Design the forearm plate of a SCARA robot, 300 a year. Distances run from the elbow axis toward the tool; heights from the roll reducer's seat.

- Elbow unit, from below: seat at height 3, 107 mm flange, 80 mm pilot, ten M5 on a 96 mm circle, 4 mm dowel 48 mm behind the axis. Its motor rises through the plate.
- Roll reducer at 250, from below: 80 mm flange, 62 mm body, twelve M3 on a 74 mm circle.
- Level seats at height 28: lift column at 206 (M4 at ±12, ±34) and motor mounts at 146 and 85 (M4 at ±14, ±31), which shed heat here.
- Pulleys up to 41.5 mm wide reach down to height 19 between 85 and 250.
- A 25 mm stop post hangs at 92, on one M8 screw.
- Two cable brackets at 47: M4 at ±6, ±30.
- The user's brackets: two M4 in each side, at 37 and 151, height 8.
- An earth lug on top: one M4 at 115.5, 34 mm left of the middle as seen toward the tool.
- A cover grips an 88.4 mm wide rim by M3 screws at height 23.
- Loads: at the elbow 57 N m tipping and 56 N m turning; 10 kN on the post in a crash, sideways and about 30 mm below the plate.

The elbow and tool axes must be parallel, so both bores are cut in one set-up, from 6061-T6 plate. It is light and carries motor heat away.

The plate is 90 mm wide and 28 mm thick, flaring to 107 mm round the elbow to cover its flange. A 48 mm channel, 16 mm deep, takes the pulleys with about 3 mm at each side. It leaves a rib of about 20 mm along each edge. The weakest section runs through the elbow bore and two of its screw holes: 57 N m on about 1.1 cm³ makes 52 MPa, so stiffness and seats decide the thickness.

Under the channel 12 mm remains. The post has a 3 mm socket below, and its screw head sinks 3 mm from above for more room under the pulley. That leaves 6 mm beneath the head, which the crash load has yet to test. The pressure under the head is already too high: 10 kN at 30 mm tips the post with 300 N m, which about the edge of its 25 mm foot pulls the screw with at least 24 kN. Under a 13 mm head on a 9 mm hole that makes about 350 MPa, and 6061-T6 yields at 276, so the head would sink in and the post come loose. The counterbore must become 18 mm wide and 4 mm deep, for a hardened washer of 16 x 1.6 mm under a screw of class 12.9. That makes about 175 MPa, clears the pulleys by 1.4 mm and leaves 5 mm for the crash test.

The upper 10.5 mm is narrowed to the cover's 88.4 mm rim. Powder coat covers the visible sides; the top, rim, bores and seats stay bare for fit, heat and earthing.

The part in build123d (millimetres):

```python
"""Outer arm, placed as in the robot: the elbow axis is at x = -150, the tool lies toward -x, and the roll reducer's seat is at z = 218."""

import math
from build123d import *

INNER_LINK = 150
OUTER_LINK = 250
ELBOW_X = -INNER_LINK
QUILL_X = ELBOW_X - OUTER_LINK
LEAD_IN = 0.5
PITCH = {3: 0.5, 4: 0.7, 5: 0.8, 6: 1, 8: 1.25}
TAP_DRILL = {3: 2.5, 4: 3.3, 5: 4.2, 6: 5, 8: 6.8}
CLEAR = {3: 3.4, 4: 4.5, 5: 5.5, 6: 6.6, 8: 9, 10: 11}
COUNTERBORE = {3: 6, 4: 8, 5: 9, 6: 11, 8: 14, 10: 17}
DRILL_POINT = 140
REAM_STOCK, REAM_RUN_OUT = 0.2, 1


def bolt_circle(diameter, count, start=0, x=0):
    angles = [math.radians(start + 360 * k / count) for k in range(count)]
    return [(x + diameter / 2 * math.cos(a), diameter / 2 * math.sin(a)) for a in angles]


def both_sides(xs, y):
    return [(x, side * y) for x in xs for side in (-1, 1)]


BASE_H = 133
BASE_RECESS = 4
JOINT_FLANGE_D = 107
JOINT_PILOT_D = 80
JOINT_RECESS_D = JOINT_FLANGE_D + 0.5
JOINT_H = 30
JOINT_PCD, JOINT_BOLTS = 96, 10
JOINT_DOWEL_D = 4
JOINT_DOWEL_DEPTH = 6
SHOULDER_Z = BASE_H - BASE_RECESS
LINK_Z = SHOULDER_Z + JOINT_H
LINK_T = 32
POST_X = ELBOW_X - 92
POST_D = 25
POST_RECESS = 3
POST_SUNK = 3
ELBOW_Z = LINK_Z + LINK_T + JOINT_H
ARM_Z, ARM_SHOULDER_Z, ARM_TOP, ARM_W, FLARE_BLEND = 218, 235.5, 246, 90, 20
ARM_REAR_X, RIM_W = -146, 88.4  # centre of the rim's round end, and its width inside the cover
ELBOW_STEP_X = ELBOW_X - 31
ELBOW_TURN = 90  # puts one of the elbow's bolts at each side of its axis, which leaves room for the dowel behind it
ELBOW_BOLTS, ELBOW_THREAD = bolt_circle(JOINT_PCD, JOINT_BOLTS, ELBOW_TURN, ELBOW_X), 9.6
ELBOW_DOWEL_AT = (ELBOW_X + JOINT_PCD / 2, 0)
CHANNEL_W, CHANNEL_END, CHANNEL_FLOOR, CHANNEL_R = 48, -210, 230, 9  # room for the pulleys' hubs and the shafts' ends
SIDE_HOLES_X, SIDE_HOLES_Z, SIDE_THREAD = (-301, -187), 226, 6  # M4, for the user's brackets
COVER_SCREWS_X, COVER_SCREWS_Z, COVER_THREAD = (-392.5, -279.5, -166.5), 241, 6.5
ARM_THREAD = 9.5
ARM_EARTH_AT = (-265.5, -34)
ROLL_BODY_D = 62
ROLL_SCREW_Z = 229
ROLL_HOLES = bolt_circle(74, 12)
BELT_PITCH = 3
LIFT_TEETH, LIFT_BELT_TEETH, ROLL_TEETH, ROLL_BELT_TEETH = 24, 64, 40, 150  # equal pulleys; the lift belt runs inside the roll belt
SCREW_X = QUILL_X + 44
LIFT_MOTOR_X = SCREW_X + (LIFT_BELT_TEETH - LIFT_TEETH) * BELT_PITCH / 2
ROLL_MOTOR_X = QUILL_X + (ROLL_BELT_TEETH - ROLL_TEETH) * BELT_PITCH / 2
MOTOR_PLATE_SLOTS = both_sides((-14, 14), 31)
TENSION_SCREWS = [(motor + x, y) for motor in (ROLL_MOTOR_X, LIFT_MOTOR_X) for x, y in MOTOR_PLATE_SLOTS]
LIFT_FOOT_HOLES = both_sides((-12, 12), 34)
LIFT_FOOT_SUNK = 8
REAR_COVER_TURN = 17
BRACKET_X = -197
BRACKET_HOLE_Y = 30
BRACKET_FOOT_HOLES = (-6, 6)
BRACKET_SCREWS = both_sides([BRACKET_X + x for x in BRACKET_FOOT_HOLES], BRACKET_HOLE_Y)
DOWN = (Align.CENTER, Align.CENTER, Align.MAX)


def chamfered(section):
    """The corners of a half section as radius and z, with its chamfers drawn out."""
    plain, points = [Vector(p[0] / 2, p[1]) for p in section], []
    for k, corner in enumerate(section):
        here, beside = plain[k], (plain[k - 1], plain[(k + 1) % len(plain)])
        points += [here + (other - here).normalized() * corner[2] for other in beside] if len(corner) > 2 else [here]
    return [(p.X, p.Y) for p in points]


def half_section(section):
    with BuildSketch(Plane.XZ) as sketch:
        with BuildLine():
            Polyline(*chamfered(section), close=True)
        make_face()
    return sketch.sketch


def from_above(points, z):
    return [Location((x, y, z)) for x, y in points]


def from_below(points, z):
    return [Location((x, y, z), (180, 0, 0)) for x, y in points]


def from_sides(xs, y, z):
    return [Location((x, side * y, z), (-90 * side, 0, 0)) for x in xs for side in (-1, 1)]


def point_length(d):
    return d / 2 / math.tan(math.radians(DRILL_POINT / 2))


def core_depth(size, depth):
    """Depth of the tap drill's full diameter under a thread of that depth."""
    return round(depth + 1.5 * PITCH[size] + 0.1, 1)


def stepped_hole(d, depth, core, core_end):
    cutter = half_section([(0, 0), (d, 0), (d, -depth), (core, -depth), (core, -core_end), (0, -core_end - point_length(core))])
    add(Solid.revolve(cutter.face(), 360, Axis.Z), mode=Mode.SUBTRACT)


def tapped_hole(size, depth):
    stepped_hole(size, depth, TAP_DRILL[size], core_depth(size, depth))


def reamed_hole(d, depth):
    stepped_hole(d, depth, d - REAM_STOCK, depth + REAM_RUN_OUT)


def plain_hole(d, depth):
    Cylinder(d / 2, depth, align=DOWN, mode=Mode.SUBTRACT)


def seat(d, depth):
    """A bore with a lead-in."""
    plain_hole(d, depth)
    Cone(d / 2, d / 2 + LEAD_IN, LEAD_IN, align=DOWN, mode=Mode.SUBTRACT)


def counterbored_hole(size, sunk, through):
    CounterBoreHole(CLEAR[size] / 2, COUNTERBORE[size] / 2, sunk, through)


def arm_outline():
    with BuildSketch() as outline:
        with Locations(((QUILL_X + ELBOW_X) / 2, 0)):
            SlotCenterToCenter(OUTER_LINK, ARM_W)
        with Locations((ELBOW_X, 0)):
            Circle(JOINT_FLANGE_D / 2)
        fillet([v for v in outline.vertices() if QUILL_X + 1 < v.X < ELBOW_X], FLARE_BLEND)
    return outline.sketch


def cover_plan(width, z=0):
    with BuildSketch(Plane.XY.offset(z)) as plan:
        with Locations(((QUILL_X + ARM_REAR_X) / 2, 0)):
            SlotCenterToCenter(ARM_REAR_X - QUILL_X, width)
    return plan.sketch


def channel_outline():
    with BuildSketch() as outline:
        with Locations((QUILL_X, 0)):
            RectangleRounded(CHANNEL_END - QUILL_X, CHANNEL_W, CHANNEL_R, align=(Align.MIN, Align.CENTER))
    return outline.sketch


def at_quill(points):
    return [(QUILL_X + x, y) for x, y in points]


def at_screw(points):
    return [(SCREW_X + x, y) for x, y in points]


ARM_TOP_THREADS = TENSION_SCREWS + BRACKET_SCREWS + [ARM_EARTH_AT]


def from_rear(radius):
    """The places of the rear cover's screws, at that radius from the centre of the rim's round end."""
    return [Pos(ARM_REAR_X, 0, COVER_SCREWS_Z) * Rot(Z=side * REAR_COVER_TURN) * Location((radius, 0, 0), (0, 90, 0)) for side in (-1, 1)]


with BuildPart() as arm:
    extrude(Pos(Z=ARM_Z) * arm_outline(), amount=ARM_SHOULDER_Z - ARM_Z)
    extrude(cover_plan(RIM_W, ARM_SHOULDER_Z), amount=ARM_TOP - ARM_SHOULDER_Z)
    chamfer(arm.edges().group_by(Axis.Z)[-1], LEAD_IN)
    with BuildSketch(Plane.XY.offset(ARM_Z)):  # the step in which the elbow's flange sits
        with Locations((ELBOW_X, 0)):
            Circle(JOINT_RECESS_D / 2)
        with Locations((ELBOW_STEP_X, 0)):
            Rectangle(JOINT_FLANGE_D, 2 * JOINT_FLANGE_D, align=(Align.MIN, Align.CENTER))
    extrude(amount=ELBOW_Z - ARM_Z, mode=Mode.SUBTRACT)
    extrude(Pos(Z=CHANNEL_FLOOR) * channel_outline(), amount=ARM_TOP - CHANNEL_FLOOR, mode=Mode.SUBTRACT)  # the belts' channel
    for x, z, d, depth in ((ELBOW_X, ELBOW_Z, JOINT_PILOT_D, ARM_TOP - ELBOW_Z), (QUILL_X, ARM_Z, ROLL_BODY_D, ARM_TOP - ARM_Z), (POST_X, ARM_Z, POST_D, POST_RECESS)):
        with Locations(*from_below([(x, 0)], z)):
            seat(d, depth)
    with Locations((POST_X, 0, CHANNEL_FLOOR)):
        counterbored_hole(8, POST_SUNK, CHANNEL_FLOOR - ARM_Z)
    with Locations(*from_below([ELBOW_DOWEL_AT], ELBOW_Z)):
        reamed_hole(JOINT_DOWEL_D, JOINT_DOWEL_DEPTH)
    with Locations(*from_below(ELBOW_BOLTS, ELBOW_Z)):
        tapped_hole(5, ELBOW_THREAD)
    with Locations(*from_above(at_quill(ROLL_HOLES), ARM_TOP)):
        counterbored_hole(3, ARM_TOP - ROLL_SCREW_Z, ARM_TOP - ARM_Z)
    with Locations(*from_above(ARM_TOP_THREADS, ARM_TOP)):
        tapped_hole(4, ARM_THREAD)
    with Locations(*from_below(at_screw(LIFT_FOOT_HOLES), ARM_Z)):
        counterbored_hole(4, LIFT_FOOT_SUNK, ARM_TOP - ARM_Z)
    with Locations(*from_sides(SIDE_HOLES_X, ARM_W / 2, SIDE_HOLES_Z)):
        tapped_hole(4, SIDE_THREAD)
    with Locations(*from_sides(COVER_SCREWS_X[:2], RIM_W / 2, COVER_SCREWS_Z)):
        tapped_hole(3, COVER_THREAD)
    with Locations(*from_sides(COVER_SCREWS_X[2:], RIM_W / 2, COVER_SCREWS_Z), *from_rear(RIM_W / 2)):  # these run through into the elbow's bore
        plain_hole(3, 2 * COVER_THREAD)

result = arm.part
```
